Under a floor robot, a removable guard holds the sweeping roller in its deck and keeps rugs out of it. Datum: the roller's axis, x along it, y to the rear, z up; the floor is at z -20.

- Roller: radius 20, from x -73 to 79. Its blades have notches 4 mm wide at x -22 and 28, down to radius 11.5.
- Deck: underside at z -12.4; ledges with edges at y ±27 and top faces at z 1.2; end walls at x -93 and 82.
- The roller's end cap stops at x -86 and must not slide further out.
- Surrounding opening, in the robot's underside at z -10.7: x ±85.8, y -30.5 to 31.5; on to x -97 between y -15 and 18.
- A rubber lip, 6 mm wide, is bonded underneath, behind the roller.
- Sills arrive from the front and may press up with 14 N.
- Owners remove it weekly, without tools.
- 50,000 a year.

Weekly removal by hand calls for snaps that survive it. Four arms, 8 mm wide, rise from the plate and hook over the deck's ledges with 45° barbs that let go when pulled. Each bends 0.6 mm. The rear pair does so over 14 mm: 1.5 × 1.8 × 0.6/14.3² = 0.8 % strain. The front pair stands on the ramp's raised back and is free for only 11.4 mm: 1.5 × 1.8 × 0.6/11.4² = 1.2 %. ABS bears both repeatedly. Windows under the barbs let the mould form them without slides.

The plate is 2.2 mm thick and lies against the deck's underside, so a sill's push goes into the deck and not the snaps. Its front edge is a 30° ramp, 6.7 mm long. The opening is 36 mm wide, split by two 2 mm bars that run in the blades' notches.

A hollow block fills the space between end cap and deck wall, with 0.2 mm of play at the cap, so the roller can't slide off its drive. Two lugs at the other end locate the guard lengthwise. A strip of plate behind the opening takes the lip.

The model, in CadQuery:

```python
"""Brush guard, in the robot's coordinates: the roller's axis lies at y -10, z 20, and the floor at z 0."""

import math
import cadquery as cq

DRAFT = 0.6
WALL = 2
BARB_REACH = 0.7
FLOOR_TOP = 12
TOP = 78
SILL_ANGLE = 30
ROLLER_AT = (-10, 20)
ROLLER_X = (-73, 79)
GUARD_BARS = (-22, 28)
TUNNEL_R, TUNNEL_HALF, DECK_BASE, SHELF_Z, SHELF_Y = 21.7, 82, 7.6, (18.8, 21.2), (-37, 17)
CAP_SEAT_END = -93
END_CAP_X = (-86, -75.5)
GUARD_SNAPS, GUARD_T, GUARD_PLAY, GUARD_FRONT, GUARD_NOSE = (-42, 44), 2.2, 0.3, SHELF_Y[0] - 2.7, 6.7
FAR = 260


def slope(degrees):
    return math.tan(math.radians(degrees))


def plate(x0, x1, y0, y1, r, start, end):
    """A plate with round corners that narrows from start to end."""
    outline = cq.Sketch().rect(x1 - x0, y1 - y0).vertices().fillet(r)
    return (
        cq.Workplane("XY", origin=((x0 + x1) / 2, (y0 + y1) / 2, start))
        .placeSketch(outline)
        .extrude(end - start, taper=DRAFT)
    )


def upright(at, side, width, start, end):
    """The side view (y, z) as a solid of the given width that narrows from start to end."""
    block = cq.Workplane("XY", origin=(at[0], at[1], start)).rect(width, 10).extrude(end - start, taper=DRAFT)
    return (
        cq.Workplane("YZ", origin=(at[0] - width, 0, 0))
        .polyline(side)
        .close()
        .extrude(2 * width)
        .intersect(block)
    )


def barb_core(at, way, low, catch, width=8.5):
    """The steel that rises through a window and forms a barb's underside."""
    y, lean = at[1], (catch - low) * slope(DRAFT)
    side = [(y - way * lean, low), (y, catch), (y + way * 1.5, catch + 1.5), (y + way * (1.5 + lean), low)]
    return upright(at, side, width, low, catch + 2)


def barb(at, way, root, catch, width=8, thick=1.2):
    """A snap arm that stands on root; its barb points along way (+1 or -1 in y) and holds at catch, on a ramp of 45 degrees that lets go."""
    y, tip, top = at[1], at[1] + way * BARB_REACH, catch + 3.4
    side = [
        (y, root),
        (y, catch),
        (tip, catch + BARB_REACH),
        (tip - way * 0.1, catch + 1.2),
        (y - way * 0.2, top),
        (y - way * thick, top),
        (y - way * (thick + 0.3), root),
    ]
    return upright(at, side, width, root, top + 1)


def guard_snaps():
    """Where each snap arm stands, and the way its barb points."""
    return [((x, y - way * 0.1), way) for x in GUARD_SNAPS for y, way in zip(SHELF_Y, (1, -1))]


def make_brush_guard():
    low, y, front = DECK_BASE - GUARD_T, ROLLER_AT[0], GUARD_FRONT
    tip = low + GUARD_NOSE * slope(SILL_ANGLE)

    guard = plate(-85, 85, front, SHELF_Y[1] + 2.7, 3, low, FLOOR_TOP).union(
        plate(CAP_SEAT_END - WALL, 0, y - 10, y + 10, 2, low, FLOOR_TOP)
    )
    above = [
        (front - 1, tip + 1.2),
        (front + 1, tip + 1.2),
        (y - TUNNEL_R - WALL - 0.4, DECK_BASE),
        (FAR, DECK_BASE),
        (FAR, TOP),
        (front - 1, TOP),
    ]
    guard = guard.cut(cq.Workplane("YZ").polyline(above).close().extrude(FAR, both=True))

    edges = [ROLLER_X[0] - 1, *GUARD_BARS, ROLLER_X[1] + 1]
    for k, (x0, x1) in enumerate(zip(edges, edges[1:])):
        x0, x1 = x0 + (k > 0), x1 - (k < 2)
        window = (
            cq.Workplane("XY", origin=((x0 + x1) / 2, y, low))
            .box(x1 - x0, 36, GUARD_T, centered=(True, True, False))
            .edges("|Z")
            .fillet(2)
        )
        guard = guard.cut(window)

    # a hollow block fills the gap behind the end cap and keeps the roller on its drive; two lugs stand against the deck's other end
    x0, x1 = CAP_SEAT_END + GUARD_PLAY, END_CAP_X[0] - 0.2
    block = cq.Workplane("XY", origin=((x0 + x1) / 2, y, DECK_BASE)).rect(x1 - x0, 12).extrude(7, taper=DRAFT)
    hollow = cq.Workplane("XY", origin=((x0 + x1) / 2, y, DECK_BASE + 7)).rect(3.3, 8.8).extrude(-7, taper=DRAFT)
    guard = guard.union(block).cut(hollow)
    for way in (1, -1):
        lug = (
            cq.Workplane("XY", origin=(TUNNEL_HALF - GUARD_PLAY - 1, y + way * 19.7, DECK_BASE))
            .rect(2, 3)
            .extrude(3, taper=DRAFT)
        )
        guard = guard.union(lug)

    for at, way in guard_snaps():
        guard = guard.union(barb(at, way, DECK_BASE, SHELF_Z[1], thick=1.5))
    for at, way in guard_snaps():
        guard = guard.cut(barb_core(at, way, low, SHELF_Z[1]))

    # the ramp for sills
    ramp = (
        cq.Workplane("YZ")
        .polyline([(front, low), (front + GUARD_NOSE, low), (front, tip)])
        .close()
        .extrude(FAR, both=True)
    )
    return guard.cut(ramp)


result = make_brush_guard()
```
